This cam sits on the slide of a lathe steady rest and spreads the tails of two arms, so that three rollers close on one centre within 0.06 mm. Datum: x from the body's rear face with the slide back, y and z from the slide's axis.

- Slide: 210 mm high, travel s = 0 to 285 mm. Its notch runs from x 170 to 612, with its floor at z 30.
- Arms: pivots at (1,080, ±450). When open, the work rollers are at (1,650, ±519) and the 120 mm followers at (620, ±168). Each work roller must stay 548 − s from the work axis at (1,475, 0).
- Each follower presses with up to 169 kN in a fork 66 mm wide; together they push the cam back with 183 kN.
- Return rollers' pins: 50 mm shanks at (290, ±230).
- Switch dog: M20 screw in the rear edge, y −330.

The pocket reaches y ±420. Oil wets the flanks. Ten a year.

Each flank is the curve that the follower's rim traces while all three rollers keep the same distance from the work axis. It slopes about 30° at the front and 43° at the rear, and runs on slightly past both ends of the travel.

The plate is 60 mm thick, 3 mm less on each side than the arm's fork, and bears on the follower over its full thickness. It stays outside the fork, whose cheeks end 2 mm short of the follower's rim. Line contact with a follower of 60 mm radius gives 0.418 × √(169,000 × 206,000/(60 × 60)) = 1,300 MPa. That needs a hard surface on a tough core, hence case-hardened 16MnCr5.

The blank is flame-cut, milled, hardened and ground. Both flanks are wire-cut afterwards in one setting: hardening distortion is cut away, and the two arms stay matched. The cut also thins the hard case. Half the contact's width is 2 × 169,000/(π × 60 × 1,300) = 1.38 mm, and the greatest shear lies 0.78 × 1.38 = 1.1 mm deep. So the flanks are case-hardened 2.5 mm deep and lose at most 0.5 mm to the wire, which leaves 2 mm.

The straight rear edge stands against the notch's shoulder at x 170 and passes on the 183 kN. Two 20 mm dowels locate the cam and four M20 screws hold it down. Two plain 17.5 mm holes take eye bolts for lifting.

CAD program (CadQuery, mm):

```python
"""Cam."""

import math
import cadquery as cq

X = cq.Vector(1, 0, 0)
SIDES = (1, -1)
PIVOT = cq.Vector(1080, 450)
WORK, OPEN_R, REACH = cq.Vector(1475, 0), 548, 574  # work axis; from it, and from a pivot, to a roller's centre
STROKE = 285
TAIL = 540
TAIL_ANGLE = 211.5
CAM_PIN = (290, 230)
OVER = 0.02
FOLLOWER_D = 120
CAM_T = 60
CAM_REAR = 170
PIN_D = 20
CAM_SHANK = (50, 58)
SWITCH_Y = -330


def polar(radius, angle):
    return cq.Vector(radius * math.cos(math.radians(angle)), radius * math.sin(math.radians(angle)))


def opening(stroke):
    """The angle at a pivot between work axis and roller, with all three rollers on one circle."""
    span = (WORK - PIVOT).Length
    return math.degrees(math.acos((span**2 + REACH**2 - (OPEN_R - stroke) ** 2) / (2 * span * REACH)))


def on_tail(stroke):
    return PIVOT + polar(TAIL, TAIL_ANGLE + opening(stroke) - opening(0))


def beside(path, stroke, left):
    before, here, after = (path(s) for s in (stroke - 0.1, stroke, stroke + 0.1))
    ahead = (after - before).normalized()
    return here + cq.Vector(-ahead.y, ahead.x) * left


def on_flank(stroke):
    """Where the follower touches the cam."""
    return beside(lambda s: on_tail(s) - X * s, stroke, FOLLOWER_D / 2).toTuple()[:2]


def pairs(*points):
    return [(x, s * y) for x, y in points for s in SIDES]


CAM_HOLES = pairs((240, 60), (540, 60))
CAM_DOWELS = [(x, 0) for x in (290, 490)]
CAM_PINS = pairs(CAM_PIN)
CAM_EYES = pairs((345, 150))  # for M16 eye bolts with nuts

flank = [on_flank(s) for s in range(-10, STROKE + 10, 10)]

cam = (
    cq.Workplane("XY")
    .moveTo(flank[0][0], 0)
    .lineTo(*flank[0])
    .spline(flank[1:], includeCurrent=True)
    .lineTo(CAM_REAR, flank[-1][1])
    .lineTo(CAM_REAR, 0)
    .mirrorX()
    .extrude(CAM_T / 2, both=True)
)

cam = (
    cam.faces("<Z")
    .workplane(origin=(0, 0, 0))
    .pushPoints(CAM_HOLES)
    .cboreHole(22, 33, 21)
    .pushPoints(CAM_DOWELS)
    .hole(PIN_D - OVER)
    .pushPoints(CAM_PINS)
    .hole(CAM_SHANK[0])
    .pushPoints(CAM_EYES)
    .hole(17.5)
)

# M20 thread, 30 deep in a 36 deep core hole
cam = cam.faces("<X").workplane(origin=(CAM_REAR, SWITCH_Y, 0)).cboreHole(17.5, 20, 30, 36)

result = cam
```
